The cabinet of a delivery robot stands on one level plate. Under it is an open slot for a laser scanner, so its underside shows. Datum: robot axis and plate underside; mm.
- Below: four M6 spacers, 124 to each side, 72 ahead and 100 behind.
- Above: four 19 square uprights, 150.8 to each side, 45 ahead and 100 behind; each has M6 and two 4 mm pins at (5.3, 5.3) and (−5.3, −5.3).
- Cover fixings: front, 168 to each side, 128 ahead, 23 up, driven from inside; rear, 110 to each side, 183 behind, 23 up, M4 driven from outside; sides, 206 out, 35 ahead and behind, 28 up, driven from inside.
- Scanner head: 50 across, 165 ahead, rising 6 above the datum.
- Cable grommet: 25 hole, 182 behind.
- Room: radius 225.
- Load: 450 N down on each front upright.
- 1,000 a year.

The fixings lie on planes facing four ways, so a flat plate with bent-up tabs reaches them all in one piece. I cut it from 3.04 mm aluminium. The uprights land 27 to 38 mm from the spacers, which puts the plate in bending there.

Six tabs rise from the edge. The two front ones and the two rear ones are 24 mm wide. Each side tab is 94 mm wide and takes both of its screws. Where screws are driven from inside, the tabs have 4.5 mm clearance holes. The rear tabs have 5.4 mm holes for press nuts, because those screws come from outside.

The front edge stops 122 mm ahead of the axis, 18 mm short of the scanner head that rises past it. At the back a tongue runs out to 208 mm and surrounds the grommet hole. Small pin holes beside each upright's screw keep the upright square. Powder coat covers the underside that shows in the slot.

The part in CadQuery (millimetres):

```python
"""Floor."""

import cadquery as cq

STEEL_PLATE = 4.76
THICK = 3.04
SHEET = 2.28
BAR = 19.05
M4_CLEAR = 4.5
M6_CLEAR = 6.6
PRESS_NUTS = {3: (4.2, 6.3, 1.5), 4: (5.4, 7.9, 2), 6: (8.7, 11, 4)}  # thread: hole, body, height
PIN_AT = 5.3
PIN_HOLE = 4.2
GROMMET_HOLE = 25
CASTOR_H = 70
PLATE_Z = CASTOR_H + BAR
PLATE_TOP = PLATE_Z + STEEL_PLATE
POST_L = 185
DECK_Z = PLATE_TOP + POST_L
DECK_TOP = DECK_Z + THICK
SPACER_L = 15
SPACER_X = 124
SPACER_YS = (-72, 100)
TRUNK_Y = 182
FLOOR_Z = DECK_TOP + SPACER_L
UPRIGHT_YS = (-45, 100)
WALL_X = 139
WALL_OUT = WALL_X + SHEET
UPRIGHT_X = WALL_OUT + BAR / 2
TAB_W = 24
FRONT_TABS = [(168, -128, 320), (160, -120, 852)]  # x, y of the tab's face, z of the screw: floor, then top deck
REAR_TABS = [(110, 183, 320), (112, 160, 862)]
FLANK_TAB_X, FLANK_SCREW_Y, FLANK_SCREW_Z = 206, 35, 325
X, Y, Z = cq.Vector(1, 0, 0), cq.Vector(0, 1, 0), cq.Vector(0, 0, 1)
SIDES = (-1, 1)


def pin(at, way, d, length):
    return cq.Solid.makeCylinder(d / 2, length, cq.Vector(*at), way)


def flange(at, way, width, height, t):
    """A flange bent up from a plate on z = 0. at: the middle of its outer face."""
    return (
        cq.Workplane(cq.Plane(cq.Vector(*at), way, way.cross(Z)))
        .moveTo(-3 * t, 0)
        .hLineTo(-2 * t)
        .tangentArcPoint((0, 2 * t), relative=False)
        .vLineTo(height)
        .hLineTo(-t)
        .vLineTo(2 * t)
        .tangentArcPoint((-2 * t, t), relative=False)
        .hLineTo(-3 * t)
        .close()
        .extrude(width / 2, both=True)
    )


NUT_HOLE = PRESS_NUTS[4][0]
SPACERS = [(s * SPACER_X, y) for y in SPACER_YS for s in SIDES]
UPRIGHTS = [(s * UPRIGHT_X, y) for y in UPRIGHT_YS for s in SIDES]


def pin_places(bars):
    return [(x + s * PIN_AT, y + s * PIN_AT) for x, y in bars for s in SIDES]


def both_sides(half):
    return half + [(-x, y) for x, y in half[::-1]]


(fx, fy, fz), (rx, ry, rz) = FRONT_TABS[0], REAR_TABS[0]
bend, tab, lug = 2 * THICK, TAB_W / 2, FLANK_SCREW_Y + 12
side = FLANK_TAB_X - bend
part = (
    cq.Workplane("XY")
    .polyline(both_sides([(fx + tab, fy + bend), (side, -70), (side, 80), (rx + tab + 14, ry - bend), (40, ry - bend), (24, TRUNK_Y + 26)]))
    .close()
    .pushPoints(UPRIGHTS + SPACERS)
    .circle(M6_CLEAR / 2)
    .pushPoints(pin_places(UPRIGHTS))
    .circle(PIN_HOLE / 2)
    .pushPoints([(0, TRUNK_Y)])
    .circle(GROMMET_HOLE / 2)
    .extrude(THICK)
)
for s in SIDES:
    part = (
        part.union(flange((s * fx, fy), -Y, TAB_W, fz - FLOOR_Z + 9, THICK))
        .union(flange((s * rx, ry), Y, TAB_W, rz - FLOOR_Z + 9, THICK))
        .union(flange((s * FLANK_TAB_X, 0), X * s, 2 * lug, FLANK_SCREW_Z - FLOOR_Z + 9, THICK))
        .cut(pin((s * fx, fy, fz - FLOOR_Z), Y, M4_CLEAR, THICK))
        .cut(pin((s * rx, ry, rz - FLOOR_Z), -Y, NUT_HOLE, THICK))
    )
    for t in SIDES:
        part = part.cut(pin((s * FLANK_TAB_X, t * FLANK_SCREW_Y, FLANK_SCREW_Z - FLOOR_Z), X * -s, M4_CLEAR, THICK))

result = part
```
